A small worm drive, five to each prosthetic hand and fifty a year, needs a bearing under its worm. Heights are from the gearmotor's face, on the worm's axis.

- Worm: a journal of 4.4 mm diameter whose end face is at 2.7 mm; the thread starts at 4.9 mm.
- Frame: a floor from 0.8 to 2.5 mm, with a 5.6 mm bore.
- Motor: face 10 x 12 mm, centring boss 4 mm in diameter and 0.7 mm high, shaft 3 mm. Two M1.6 screws, 9 mm apart along the longer side, pull it up against the frame with 800 N in all.
- The worm pushes toward the motor with 133 N when driven and about 250 N when the locked finger is loaded. None of that may reach the gearhead's shaft.
- The motor must end up in line with the worm.
- Greased, up to 770 rpm.

One part can do three jobs here: carry the worm sideways, take its thrust, and centre the motor.

A sleeve of 5.59 mm slides up into the frame's bore, and its 4.43 mm bore carries the journal. A ledge inside, at 2.7 mm, takes the end of the worm. Below it a flange 0.8 mm thick fills the gap between floor and motor, so the screws clamp it with 800 N, three times the highest thrust. The shaft passes a 3.2 mm hole without touching, and the motor's boss sits in a 4.03 mm recess.

Phosphor bronze runs well against steel in grease. Sleeve, bore and ledge are turned in one chucking, so that they are true to each other, and the motor's recess in a second. The 12 mm flange is then milled to 10 mm across, like the motor, with two 2 mm notches for the screws.

The part in FreeCAD (millimetres):

```python
"""Foot bush. The worm's lower bearing, across and along its axis; it centres the motor too. It slides into the frame's floor from below, and the motor's screws clamp its flange there with 800 N, against a thrust of 133 N when driven and about 250 N when the locked finger is loaded. z = 0 is level with the worm wheel's axle; the motor's face, from which the brief counts its heights, is at z = -7.5."""

import FreeCAD as App
import Part
from FreeCAD import Vector

THRUST_D = 4.4
JOURNAL_D = 3
WORM_FOOT = -4.8
WORM_BUSH = dict(bore=JOURNAL_D + 0.03, d=4.5, over=0.02, length=1.9, flange_d=5.6, flange_t=0.5, edge=0.15)  # the worm's upper bush, on a journal of 3; only its edge chamfer is used here. With the foot bush it leaves the worm 0.08 of end float
FOOT_BUSH_D = 5.6
FOOT_BUSH_BORE = THRUST_D + 0.03
FOOT_BUSH_WAY = 3.2
FOOT_BUSH_TOP = -2.7
FOOT_FLANGE_T = 0.8
FOOT_FIT = 0.01
MOTOR_T = 10
MOTOR_W = 12
BOSS_D = 4
MOTOR_Z = -7.5
FLANGE_Z = MOTOR_Z + FOOT_FLANGE_T
PILOT_D, SCREW_SLOT, SCREW_SLOT_Y = BOSS_D + 0.03, 2, 3.6  # the motor's screws go in from the sides
FAR = 150

seat, bore = (FOOT_BUSH_D - FOOT_FIT) / 2, FOOT_BUSH_BORE / 2
edge = WORM_BUSH["edge"]
points = [(PILOT_D / 2, MOTOR_Z), (MOTOR_W / 2, MOTOR_Z), (MOTOR_W / 2, FLANGE_Z), (seat, FLANGE_Z),
          (seat, FOOT_BUSH_TOP - edge), (seat - edge, FOOT_BUSH_TOP), (bore + edge, FOOT_BUSH_TOP), (bore, FOOT_BUSH_TOP - edge),
          (bore, WORM_FOOT), (FOOT_BUSH_WAY / 2, WORM_FOOT), (FOOT_BUSH_WAY / 2, FLANGE_Z), (PILOT_D / 2, FLANGE_Z)]
profile = Part.Face(Part.makePolygon([Vector(x, 0, z) for x, z in points + points[:1]]))
part = profile.revolve(Vector(0, 0, 0), Vector(0, 0, 1), 360)
part = part.common(Part.makeBox(MOTOR_T, FAR, FAR, Vector(-MOTOR_T / 2, -FAR / 2, -FAR / 2)))

# notches for the screws
r = SCREW_SLOT / 2
a = Vector(r, SCREW_SLOT_Y + 5, MOTOR_Z)
b = Vector(r, SCREW_SLOT_Y + r, MOTOR_Z)
c = Vector(-r, SCREW_SLOT_Y + r, MOTOR_Z)
d = Vector(-r, SCREW_SLOT_Y + 5, MOTOR_Z)
outline = Part.Wire([
    Part.makeLine(a, b),
    Part.Arc(b, Vector(0, SCREW_SLOT_Y, MOTOR_Z), c).toShape(),
    Part.makeLine(c, d),
    Part.makeLine(d, a),
])
notch = Part.Face(outline).extrude(Vector(0, 0, FOOT_FLANGE_T))
for angle in (0, 180):
    part = part.cut(notch.rotated(Vector(0, 0, 0), Vector(0, 0, 1), angle))

result = part.removeSplitter()
Part.show(result)
```
